The lower half of a generator's petrol tank; 40,000 a year.

Datum: the centre of the seam, with y toward the control side; depths are below the seam.

- The upper half has an opening of 540 × 406 mm with 40 mm corners, and a flange of 620 × 448 mm with 35 mm corners. The two are joined fuel-tight round the flange.
- The tank hangs on four rubber bushes in 14 mm holes at (±296, ±120). An M6 earth bolt sits at (-298, 0).
- This half holds at least 15 L.
- The outlet fitting, 14 mm in diameter, is at (60, 165). There the floor may be 90 mm deep at most.
- Beyond y = -60 a hot, shaking cylinder head and the hot muffler lie below; the floor there may be 83 mm deep at most.
- Petrol must run to the outlet side.

A seamless pan has the fewest places to leak, so I deep draw it from 0.91 mm DC01, which stretches well. The 40 mm corners, an 18 mm radius round the floor and 3 degrees of draft help the draw.

The floor has two levels. Toward the outlet it is 85 mm deep inside. Over the cylinder head it is 7 mm shallower, with a 20 degree slope between the two, so fuel runs down to the outlet side and the hot side keeps its air gap. The volume is 540 × 406 × 85 = 18.6 L, less about 1.1 L for step, draft and corners: 17.5 L.

The flange matches the upper half. Between the wall's root radius and the bush holes it leaves about 13 mm of flat, enough for a resistance seam weld inside the holes. All holes are pierced after drawing, so they stay round and in place; the one for the outlet is 14.2 mm.

CAD program (CadQuery, mm):

```python
"""Tank bottom, drawn upside down: z is the depth below the seam."""

import cadquery as cq
from math import cos, radians, tan

TUBE_D = 30
TUBE_R = TUBE_D / 2
POST_X = 330
TAB_REACH = 19
TANK_T = 0.91
TANK_PLAN = (540, 406, 40)
TANK_NOSE = 18
TANK_DOWN = 85
TANK_FLANGE = (620, 448, 35)
LEDGE_Y, LEDGE_H, LEDGE_SLOPE, LEDGE_R = -38, 7, 20, 25  # the floor steps up over the cylinder head and the muffler, and drains to the outlet side
DIE_R, DRAW_DRAFT = 5, 3
TANK_BOLTS = [(s * (POST_X - TUBE_R - TAB_REACH), y) for s in (-1, 1) for y in (-120, 120)]
TANK_EARTH = (-298, 0)  # the tank stands on rubber, and has an earth lead of its own
GROMMET_HOLE = 14
SPIGOT_AT = (60, 165)
SPIGOT_D = 14


def oblong(w, h, r):
    """A rectangle with round corners."""
    return cq.Sketch().rect(w, h).vertices().fillet(r)


def pan_form(plan, depth, nose, t, skin):
    """The solid that a drawn pan encloses, on a plate: its inside for skin 0, its outside for skin t."""
    w, h, r = plan
    out = skin / cos(radians(DRAW_DRAFT)) - skin * tan(radians(DRAW_DRAFT))
    top = depth + skin

    plate = cq.Workplane("XY", origin=(0, 0, -20)).rect(w + 4 * depth, h + 4 * depth).extrude(20 + skin)
    drawn = (
        cq.Workplane("XY", origin=(0, 0, skin))
        .placeSketch(oblong(w + 2 * out, h + 2 * out, r + out))
        .extrude(depth, taper=DRAW_DRAFT)
    )

    high = LEDGE_Y - skin * tan(radians(LEDGE_SLOPE / 2))
    low = high - LEDGE_H / tan(radians(LEDGE_SLOPE))
    section = [(high + 20, top), (high, top), (low, top - LEDGE_H), (-h, top - LEDGE_H), (-h, top + 5), (high + 20, top + 5)]
    ledge = (
        cq.Workplane("YZ")
        .polyline(section)
        .close()
        .extrude(w, both=True)
        .edges(cq.selectors.NearestToPointSelector((0, high, top)))
        .fillet(LEDGE_R + skin)
        .edges(cq.selectors.NearestToPointSelector((0, low, top - LEDGE_H)))
        .fillet(LEDGE_R - skin)
    )

    middle = cq.Vector(0, LEDGE_Y, top)
    x, y = w / 2 + depth, h / 2 + depth
    return (
        plate.union(drawn)
        .cut(ledge)
        # the rim of the floor, without the lines across the ledge
        .edges()
        .filter(lambda e: e.Center().z > top - LEDGE_H - 1 and (e.Center() - middle).Length > 100)
        .fillet(nose + skin)
        # the root, where the walls meet the plate
        .edges(cq.selectors.BoxSelector((-x, -y, skin - 0.01), (x, y, skin + 0.01)))
        .fillet(DIE_R + t - skin)
    )


def pan(plan, depth, nose, t, flange):
    w, h, r = flange
    blank = cq.Workplane("XY", origin=(0, 0, -1)).placeSketch(oblong(w, h, r)).extrude(2 * depth + 1)
    return pan_form(plan, depth, nose, t, t).cut(pan_form(plan, depth, nose, t, 0)).intersect(blank)


def pierce(d, points, start, end):
    return cq.Workplane("XY", origin=(0, 0, start)).pushPoints(points).circle(d / 2).extrude(end - start)


result = (
    pan(TANK_PLAN, TANK_DOWN, TANK_NOSE, TANK_T, TANK_FLANGE)
    .cut(pierce(GROMMET_HOLE, TANK_BOLTS, 0, TANK_T))
    .cut(pierce(6.6, [TANK_EARTH], 0, TANK_T))
    .cut(pierce(SPIGOT_D + 0.2, [SPIGOT_AT], TANK_DOWN, TANK_DOWN + TANK_T))
)
```
